One knob switches a small bench grinder on and sets its speed. The user turns it with dusty fingers and reads it against a scale.

- It pushes onto a slit 6 mm shaft with an 18-tooth knurl, 5.4 mm at the root and 6 mm long. The shaft ends 13.3 mm in front of the label.
- Round the shaft, a nut 10 mm across flats stands 2 mm above the label, and a 7 mm bush stands 4.8 mm above it. The knob must clear both.
- The scale's ticks start at a radius of 13.5 mm and must stay visible. They span 180°.
- The shaft turns 300° between its own stops.
- The knob must not rub on the label.
- 3,000 a year, at the lowest piece price.

At this volume a small two-plate mould pays, so the knob is moulded in ABS. It parts at the skirt's rim and is cored from the back.

The skirt is 25 mm across and leaves 1 mm before the ticks. The grip tapers from 21.5 to 19 mm, which gives ample draft, and sixteen flutes help dusty fingers. A raised rib, about 0.5 mm proud, runs up the side and onto the top as the pointer.

The grip's wall is about 2 mm between the flutes, and the hollow behind it swallows the nut and bush. An 8.2 mm boss hangs from the top and is only as long as the knurl, 6 mm. Its 5.8 mm bore is 0.2 mm tighter than the knurl, which bites in, so no screw is needed.

The shaft's end meets the inside of the top, 12.7 mm above the rim. That stops the push and holds the skirt 0.6 mm off the label.

The model, in CadQuery:

```python
"""Knob. z = 0 is the skirt's rim, 0.6 mm in front of the label, and z points to the user."""

import math

import cadquery as cq

SKIRT_D, SKIRT_H, GRIP_D, TOP_D, KNOB_H, FLUTES = 25, 2.5, 21.5, 19, 14.5, 16
KNOB_WALL, KNOB_BOSS_D, KNOB_BORE = 1.8, 8.2, 5.8  # the knurl bites into the bore
KNURL_L = 6

grip, top, floor = GRIP_D / 2, TOP_D / 2, KNOB_H - KNOB_WALL
slant = cq.Vector(top - grip, 0, KNOB_H - SKIRT_H)

knob = (
    cq.Workplane("XZ")
    .polyline(
        [(0, 0), (SKIRT_D / 2, 0), (SKIRT_D / 2 - 0.1, SKIRT_H - 1), (grip, SKIRT_H), (top, KNOB_H), (0, KNOB_H)]
    )
    .close()
    .revolve(360, (0, 0, 0), (0, 1, 0))
    .faces(">Z")
    .edges()
    .fillet(0.5)
)

flute_plane = cq.Plane(
    origin=(grip + 0.3, 0, SKIRT_H + 0.2),
    xDir=(KNOB_H - SKIRT_H, 0, grip - top),
    normal=slant,
)
flute = cq.Workplane(flute_plane).circle(0.9).extrude(KNOB_H)
for i in range(FLUTES):
    knob = knob.cut(flute.rotate((0, 0, 0), (0, 0, 1), (i + 0.5) * 360 / FLUTES))

pointer = (
    cq.Workplane("XY", origin=(0, 0, 1))
    .moveTo(-(grip + top / 2 + 0.2) / 2, 0)
    .rect(grip - top / 2 + 1.2, 1.6)
    .workplane(offset=KNOB_H + 0.4 - 1)
    .moveTo(-(1.5 * top + 0.4) / 2, 0)
    .rect(top / 2 + 0.4, 1.1)
    .loft()
)
cavity = cq.Workplane(obj=cq.Solid.makeCone(grip - KNOB_WALL, top - KNOB_WALL, floor))
boss = cq.Workplane(
    obj=cq.Solid.makeCone(
        KNOB_BOSS_D / 2 - KNURL_L * math.tan(math.radians(0.6)),
        KNOB_BOSS_D / 2,
        KNURL_L,
        pnt=cq.Vector(0, 0, floor - KNURL_L),
    )
)

knob = (
    knob.union(pointer)
    .cut(cavity)
    .union(boss)
    .edges(cq.selectors.BoxSelector((-1, -1, floor - 0.01), (1, 1, floor + 0.01)))
    .fillet(0.45)
    .cut(cq.Workplane("XY").circle(KNOB_BORE / 2).extrude(floor))
)

result = knob
```
